This arm takes a powered hip's torque to a free hinge above the thigh. The datum is the hip axis and the drive's output face; depths count toward the wearer.

- Output face: pilot 16 mm across and 0.5 high; six M4 threads and two 2.5 mm locating holes on a 28 mm circle, the threads 30, 90 and 150 degrees to either side of the arm's middle line, the holes 60. A bearing ring, 35 to 38.8 mm across, lies flush with it and must be clamped.
- Hinge: a fore-and-aft pin 76 mm down, at depth 2.5, in a fork 16.4 mm wide whose floor is 6.15 mm from the pin. Two bushes, 8 mm outside, with 12 x 1 flanges. Stops at 30 degrees out and 50 in.
- Hip stops: 12 mm posts at 41 mm radius, 201.6 degrees apart on the arm's side, for 140 degrees of travel.
- It enters and swings in a slot at 50 mm radius, depth 0 to 5.5.
- An 8 x 2.5 magnet on the axis, its face at depth 5.
- Loads: 12.5 N·m; 100 N sideways, 250 mm down.
- 1,600 a year.

The slot sets the thickness and the posts set the width. A 4 mm blade clears the slot, and so does the hub with its 0.5 mm land and the magnet standing 0.5 mm proud. For 140 degrees between the posts, the blade's edges must lie 41 x sin 30.8° - 6 = 15 mm from its middle, so it is 30 mm wide.

The sideways knock governs. At the land's edge it gives 100 x 231 = 23,100 N·mm on 30 x 4²/6 = 80 mm³, or about 290 MPa. 6061 would yield; 7075-T6 holds. The arm is milled from the solid, its knuckle and bore from the side and the blade from both faces.

The land is 38.5 mm across, so of the bearing it touches only the inner ring. The screws are countersunk. Two threaded holes take dog-point screws that locate the crank and screw out again.

The tongue is 14.2 mm wide, which leaves room for both flanges and 0.2 mm of play. Two noses, whose corners lie 7.5 mm from the pin's axis, meet the fork's floor at the ends of the side swing.

The model, in CadQuery:

```python
"""Crank; x runs down the arm from the hip axis, y along the hinge pin, and z outward from the blade's middle, which lies at depth 2.5."""

from math import acos, cos, degrees, hypot, radians, sin, sqrt
import cadquery as cq

HINGE_R = 76  # hip axis to side hinge
SWING_OUT, SWING_IN = 30, 50  # side hinge travel; inward it goes further than crossed legs do
POD_R = 50
CLEAR = {2: 2.2, 2.5: 2.9, 3: 3.4, 4: 4.5}  # clearance holes
SINK = {3: 6.72, 4: 8.96}  # heads of ISO 10642
CRANK_MAGNET_D = 8
CARRIER_D = 38.5
PILOT_D = 16
OUTPUT_SCREW_R, OUTPUT_SCREWS = 14, 6
DOG_ANGLES = (60, -60)
BLADE_T, BLADE_W, HUB_R, LAND_H, PILOT_SINK, MAGNET_SINK = 4, 30, 20.5, 0.5, 0.3, 2  # the hub passes the cap's slot with its magnet
KNUCKLE_R, KNUCKLE_W, KNUCKLE_FROM, KNUCKLE_TO, TONGUE_W = 6, 27, 56, 68.4, 14.2
STOP_R, FORK_FLOOR = 7.5, 6.15  # the tongue's two noses meet the fork's floor
BUSH = (6, 8, 8, 12, 1)  # bore, outside, length, flange and its thickness


def polar(r, angle):
    return r * cos(radians(angle)), r * sin(radians(angle))


OUTPUT_AT = [polar(OUTPUT_SCREW_R, 360 * (k + 0.5) / OUTPUT_SCREWS) for k in range(OUTPUT_SCREWS)]
DOG_AT = [polar(OUTPUT_SCREW_R, a) for a in DOG_ANGLES]


def crank_plan():
    half = [(0, BLADE_W / 2), (POD_R + 1, BLADE_W / 2), (KNUCKLE_FROM + 7, KNUCKLE_W / 2), (KNUCKLE_TO, KNUCKLE_W / 2),
            (KNUCKLE_TO, TONGUE_W / 2), (HINGE_R + STOP_R, TONGUE_W / 2)]
    base = cq.Workplane("XY", origin=(0, 0, -2 * STOP_R))
    arm = base.polyline([(x, -y) for x, y in half] + half[::-1]).close().extrude(4 * STOP_R)
    plan = base.circle(HUB_R).extrude(4 * STOP_R).union(arm)
    hub_corner = (sqrt(HUB_R**2 - (BLADE_W / 2) ** 2), BLADE_W / 2)
    for (x, y), r in zip([hub_corner] + half[1:5], (6, 40, 20, 1, 1.5)):
        plan = plan.edges("|Z").filter(lambda e: hypot(e.Center().x - x, abs(e.Center().y) - y) < 0.01).fillet(r)
    return plan


def crank_side():
    """The blade swells to the knuckle; the tongue's two noses end the side swing."""
    lead = degrees(acos(FORK_FLOOR / STOP_R))
    outer, inner = [(HINGE_R + x, z) for x, z in (polar(STOP_R, SWING_OUT + lead), polar(STOP_R, -SWING_IN - lead))]
    tangent = degrees(acos(KNUCKLE_R / STOP_R))
    nose = [(HINGE_R + x, z) for x, z in (polar(KNUCKLE_R, a) for a in (SWING_OUT + lead - tangent, (SWING_OUT - SWING_IN) / 2, tangent - SWING_IN - lead))]
    return (
        cq.Workplane("XZ", origin=(0, 2 * HUB_R, 0))
        .polyline([nose[2], inner, (HINGE_R - 4, -KNUCKLE_R), (KNUCKLE_TO - 3, -KNUCKLE_R), (KNUCKLE_FROM + 2, -BLADE_T / 2), (-HUB_R - 1, -BLADE_T / 2), (-HUB_R - 1, BLADE_T / 2),
                   (KNUCKLE_FROM + 2, BLADE_T / 2), (KNUCKLE_TO - 3, outer[1]), outer, nose[0]])
        .threePointArc(nose[1], nose[2])
        .close()
        .extrude(4 * HUB_R)
        .edges("|Y")
        .filter(lambda e: KNUCKLE_FROM < e.Center().x < KNUCKLE_TO)
        .fillet(6)
    )


land = cq.Workplane("XY", origin=(0, 0, BLADE_T / 2)).circle(CARRIER_D / 2).extrude(LAND_H)
pilot = cq.Workplane("XY", origin=(0, 0, BLADE_T / 2 - PILOT_SINK)).circle(PILOT_D / 2).extrude(PILOT_SINK + LAND_H)
magnet = cq.Workplane("XY", origin=(0, 0, -BLADE_T / 2)).circle((CRANK_MAGNET_D + 0.05) / 2).extrude(MAGNET_SINK)
inside = cq.Workplane(cq.Plane(origin=(0, 0, -BLADE_T / 2), xDir=(1, 0, 0), normal=(0, 0, -1)))

crank = (
    crank_plan()
    .intersect(crank_side())
    .union(land)  # shuts the front bearing's inner ring in
    .cut(pilot)
    .cut(magnet)
    .copyWorkplane(inside)
    .pushPoints(OUTPUT_AT)
    .cskHole(CLEAR[4], SINK[4], 90)
    .copyWorkplane(inside)
    .pushPoints(DOG_AT)
    .hole(4)
    .copyWorkplane(cq.Workplane("XZ", origin=(HINGE_R, -TONGUE_W / 2, 0)))
    .pushPoints([(0, 0)])
    .hole(BUSH[1])
    .edges("%CIRCLE")
    .filter(lambda e: e.Center().x > KNUCKLE_TO and abs(e.radius() - BUSH[1] / 2) < 0.01)
    .chamfer(BUSH[4])  # the chamfer clears the bend of the bush's flange
)

result = crank
```
